This is one half of a toy's gearbox shell; a matching cover closes it with three 2.2 × 8 mm tapping screws, heads 2 mm past the seam. The datum is the output axis on the seam, x back, y up the motor, z towards the cover; this half lies at negative z. The motor lies on the seam at x 13: front face at y −6.5, can 25 mm long, 20.1 mm wide across the seam and 15.1 mm across its flats along x, bearing bosses 6.15 and 10 mm across. Its 2 mm shaft ends at y 22.1 at the rear; on its front end a 7 mm worm reaches y −18.2 and drives the axle's gear. A 2 mm axle at (4, −13.1) ends 5.4 mm inside this half, behind a gear whose back is 1.3 mm from the seam. The output sleeve's 8.8 mm journal ends 15.4 mm out and takes up to 16 N. Outside, 15.6 mm from the seam, lies a connector, which must take 72 N mm. Its eight wedge windows, parted by 1.4 mm ribs, run from 4.55 to 8.7 mm off the axis, the first centred 15 degrees below x. Leaning back 15 degrees are an 11 × 5 × 5.8 mm switch at (33.8, −14.8) and a 6 mm flanged spigot at (30.6, −2.5). We need 100,000 yearly.

Everything is laid in from the seam, so each seat is a half-bore, a quarter-bore, an open cradle or a hole square to the seam. I mould it in ABS with 1.5 mm walls and 1 degree of draft.

The motor is held by its bearing bosses; the flats of its can, between the turret's walls, only keep it from turning. Two bridges, 25.2 mm apart, have a half-bore of 6.35 mm at the motor's front and a quarter-bore of 10.2 mm at its rear. The quarter-bore is open towards the back for the leads, and the worm's push presses the boss into it. The output journal runs in a 9.0 mm hole in the side wall. The axle gets a 4 mm boss with a blind 2.1 mm hole. The boss stops 1.5 mm from the seam, 0.2 mm behind the gear.

Four pegs, 3 mm high, fill every other window of the connector and pass on the torque. The switch has its own cradle, and the spigot is caught in a half-hole of 6.2 mm.

Three screw bosses, one in front and two behind, have 1.7 mm pilot holes and low spigots that line up the halves. A slide forms two vent slots above the motor. The gate is at the seam by the front boss.

The part in CadQuery (millimetres):

```python
"""Case base."""

import math
import cadquery as cq

LARGE_ROD, LARGE_SEAT, LARGE_WALL = 6.2, 10.1, 1.4
PLAY, EASE = 0.2, 0.05  # running or slip fit; room on each side in a seat
WALL = 1.5
DRAFT = 1
LEAST_DRAFT = 0.6
CORNER = 0.5
CASE_HALF, DRUM, MOTOR_TILT, CASE_ROUND, PEG = 15.6, 18.5, 15, 3, 3
PANEL, PANEL_ANGLE = 19.2, 118  # the drum's raised front
CASE_OUTLINE = [(-9, -13), (5, -21.3), (25, -15.3), (30, -7), (52.5, -7), (52.5, 5.5), (23, 5.5), (21, 13.5), (0, 17.5)]
TURRET_HALF, TURRET_DEPTH, TURRET_TOP = 11.7, 18.8, 23.3
TURRET_FRONT_R, TURRET_REAR_R, TURRET_RIM_R, TURRET_BLEND = 6, 4, 1.9, 2
VENT_AT, VENT_RECESS, VENT_DEPTH, VENT_SLOT, VENT_PITCH = (13.5, 5.8), (8, 5.6), 0.4, (1.8, 4.2), 3.4
MOTOR_LENGTH = 25
FRONT_BOSS, REAR_BOSS = (6.15, 1.7), (10, 2.3)  # its two bearings, diameter and height
MOTOR_AT, BRIDGE_X, BRIDGE_RIB, SPINDLE_RELIEF = (13, -6.5), 10.4, (7.4, 1.4), (4, 0.55)
MODULE = 0.5
GEAR_FACE = 2.6
WHEEL_TEETH, PINION_TEETH, GEAR_TEETH = 24, 10, 45  # 108 to 1, motor to output
WORM_D = 6
JOURNAL = 8.8
AXLE_D = 2
AXLE_Z = -5.4
CASE_SCREWS = [(-15.5, 0), (24.2, -9), (48.8, -3.3)]
SCREW_D = 2.2
PILOT = 1.7
PILOT_BOSS_D = 5.4
BOSS_STEP = 0.6
SWITCH_AT = (36.5, -5.5)
SWITCH_SIZE = (11, 5, 5.8)
CRADLE = 2.4
KNOB, SWITCH_TRAVEL = 3, 3
BOX_AT = (0, 52.4, 14.5)
BOX = (32.8, 58, 18)
SPIGOT_Y = -22.2
SPIGOT_D = 6
GEAR_CENTRES = MODULE * (PINION_TEETH + GEAR_TEETH) / 2 - EASE  # under load the bearings' play opens it again
WHEEL_X = MOTOR_AT[0] - (WORM_D + MODULE * WHEEL_TEETH) / 2
WHEEL_AT = (WHEEL_X, -math.sqrt(GEAR_CENTRES**2 - WHEEL_X**2))


def level(part):
    """Turns a part drawn along the case's tail to the tail's tilt."""
    return part.rotate((0, 0, 0), (0, 0, 1), -MOTOR_TILT)


def case_body(inset=0):
    """Half the solid shape of the case: drum with its raised front, tail and motor turret."""
    rim = CORNER if inset else 2 * CORNER

    radius = PANEL - inset
    chord = math.sqrt(radius**2 - inset**2)
    panel = (
        cq.Workplane()
        .moveTo(chord, inset)
        .threePointArc((0, radius), (-chord, inset))
        .close()
        .extrude(CASE_HALF - inset, taper=DRAFT)
        .faces(">Z")
        .edges("not %LINE")
        .fillet(rim)
        .rotate((0, 0, 0), (0, 0, 1), PANEL_ANGLE)
    )

    turret = (
        cq.Workplane()
        .center(MOTOR_AT[0], (TURRET_TOP - inset) / 2)
        .rect(TURRET_DEPTH - 2 * inset, TURRET_TOP - inset)
        .extrude(TURRET_HALF - inset, taper=DRAFT)
    )
    turret = turret.faces(">Z").edges("<X").fillet(TURRET_FRONT_R - inset)
    turret = turret.faces(">Z").edges(">X").fillet(TURRET_REAR_R - inset)
    turret = turret.faces(">Y").edges("not <Z").fillet(TURRET_RIM_R - inset)

    # a thin plate whose top face is the outline of drum and tail
    plate = cq.Workplane().polyline(CASE_OUTLINE).close().extrude(-1).edges("|Z").fillet(CASE_ROUND)
    if inset:
        plate = cq.Workplane().add(plate.faces(">Z").wires().vals()).toPending().offset2D(-inset).extrude(-1)
    plate = plate.union(cq.Workplane().circle(DRUM - inset).extrude(-1))
    body = (
        cq.Workplane()
        .add(plate.faces(">Z").wires().vals())
        .toPending()
        .extrude(CASE_HALF - inset, taper=DRAFT)
        .faces(">Z")
        .edges()
        .fillet(rim)
    )
    body = level(body).union(turret)
    if not inset:
        # the seam where the turret's sides meet the drum and tail
        seam = cq.selectors.BoxSelector(
            (0, 0, -CORNER),
            (MOTOR_AT[0] + TURRET_DEPTH / 2 + CORNER, DRUM + CORNER, TURRET_HALF + CORNER),
            boundingbox=True,
        )
        body = body.edges(seam).filter(lambda e: e.BoundingBox().zlen > 0.01).fillet(TURRET_BLEND)
    return body.union(level(panel))


def with_pilots(half, places, depth):
    """Gives each boss a locating spigot and a pilot hole."""
    spigots = cq.Workplane().pushPoints(places).circle(SCREW_D).extrude(BOSS_STEP, both=True)
    holes = (
        cq.Workplane(origin=(0, 0, -BOSS_STEP))
        .pushPoints(places)
        .circle(PILOT / 2)
        .extrude(depth, taper=LEAST_DRAFT)
    )
    return half.union(level(spigots)).cut(level(holes))


def vents(reach=1):
    """A shallow recess in the turret's top, with two slots through its floor."""
    floor = cq.Workplane("XZ", origin=(VENT_AT[0], TURRET_TOP - VENT_DEPTH, VENT_AT[1]))
    recess = floor.rect(*VENT_RECESS).extrude(-reach)
    slots = floor.rarray(VENT_PITCH, 1, 2, 1).rect(*VENT_SLOT).extrude(WALL, combine=False)
    return recess.union(slots)


def pegs():
    """Four pegs for a mount, each a slip fit in a window between two ribs."""
    inner = LARGE_ROD / 2 + EASE + LARGE_WALL + PLAY / 2
    outer = LARGE_SEAT - LARGE_WALL - PLAY / 2
    rib = (LARGE_WALL + PLAY) / 2
    half_angle = math.radians(22.5)
    angle = half_angle - math.asin(rib / inner)
    x, y = inner * math.cos(angle), inner * math.sin(angle)
    outer_y = outer * math.tan(half_angle) - rib / math.cos(half_angle)
    peg = (
        cq.Workplane(origin=(0, 0, CASE_HALF))
        .moveTo(x, -y)
        .lineTo(outer, -outer_y)
        .lineTo(outer, outer_y)
        .lineTo(x, y)
        .threePointArc((inner, 0), (x, -y))
        .close()
        .extrude(PEG)
        .edges("|Z")
        .fillet(LARGE_WALL / 3 - PLAY / 2)
    )
    part = peg
    for turn in (90, 180, 270):
        part = part.union(peg.rotate((0, 0, 0), (0, 0, 1), turn))
    return part


def case_half(boss):
    """What both halves have: shell, a bridge at each end of the motor, switch cradle, bosses, bearing, vents and the pegs for a mount."""
    inner, (length, height, _) = CASE_HALF - WALL, SWITCH_SIZE

    bridges = (
        cq.Workplane()
        .moveTo(BRIDGE_X + BRIDGE_RIB[0] / 2, MOTOR_AT[1] - PLAY / 2 - BRIDGE_RIB[1] / 2)
        .rect(*BRIDGE_RIB)
        .moveTo(MOTOR_AT[0] - TURRET_DEPTH / 4, MOTOR_AT[1] + MOTOR_LENGTH + PLAY / 2 + BRIDGE_RIB[1] / 2)
        .rect(TURRET_DEPTH / 2, BRIDGE_RIB[1])
        .extrude(inner, taper=LEAST_DRAFT)
    )
    cradle = (
        cq.Workplane()
        .center(SWITCH_AT[0], SWITCH_AT[1] + height / 2)
        .rarray(length + PLAY, 1, 2, 1)
        .rect(CRADLE, height + CRADLE)
        .extrude(inner, taper=LEAST_DRAFT)
    )
    # they stand on the case's wall and narrow towards the parting plane
    fittings = bridges.union(level(cradle)).mirror("XY").translate((0, 0, inner))
    fittings = fittings.intersect(case_body(WALL / 2))
    for along, (diameter, _) in ((0, FRONT_BOSS), (MOTOR_LENGTH, REAR_BOSS)):
        fittings = fittings.cut(
            cq.Workplane("XZ", origin=(MOTOR_AT[0], MOTOR_AT[1] + along, 0))
            .circle((diameter + PLAY) / 2)
            .extrude(1.5 * WALL, both=True)
        )
    switch = cq.Workplane(origin=(*SWITCH_AT, 0)).box(
        *(size + PLAY for size in SWITCH_SIZE), centered=(True, False, True)
    )
    fittings = fittings.cut(level(switch))

    spindle_relief = (
        cq.Workplane("XZ", origin=(MOTOR_AT[0], TURRET_TOP - WALL, 0))
        .circle(SPINDLE_RELIEF[0] / 2)
        .extrude(SPINDLE_RELIEF[1], both=True)
    )
    bosses = cq.Workplane().pushPoints(CASE_SCREWS).circle(boss / 2).extrude(inner, taper=-LEAST_DRAFT)
    bearing = cq.Workplane().circle((JOURNAL + PLAY) / 2).extrude(2 * CASE_HALF, both=True)
    knob_slot = cq.Workplane(origin=(*SWITCH_AT, 0)).box(
        KNOB + SWITCH_TRAVEL + 4 * PLAY, 3 * WALL, KNOB + 3 * PLAY
    )
    spigot_hole = (
        cq.Workplane("XZ", origin=(BOX_AT[1] + SPIGOT_Y, BOX_AT[2] - BOX[2] / 2, 0))
        .circle((SPIGOT_D + PLAY) / 2)
        .extrude(1.5 * WALL, both=True)
    )
    return (
        case_body()
        .cut(case_body(WALL))
        .union(fittings)
        .cut(spindle_relief)
        .union(level(bosses))
        .cut(bearing)
        .union(level(pegs()))
        .cut(level(knob_slot))
        .cut(level(spigot_hole))
        .cut(vents())
    )


axle_post = (
    cq.Workplane(origin=(*WHEEL_AT, GEAR_FACE / 2 + PLAY))
    .circle(AXLE_D)
    .extrude(CASE_HALF - WALL - GEAR_FACE / 2, taper=-LEAST_DRAFT)
)
axle_hole = cq.Workplane(origin=(*WHEEL_AT, 0)).circle(AXLE_D / 2 + EASE).extrude(PLAY - AXLE_Z)
part = (
    with_pilots(case_half(PILOT_BOSS_D), CASE_SCREWS, CASE_HALF - WALL)
    .union(axle_post)
    .cut(axle_hole)
)

result = part.mirror("XY")
```
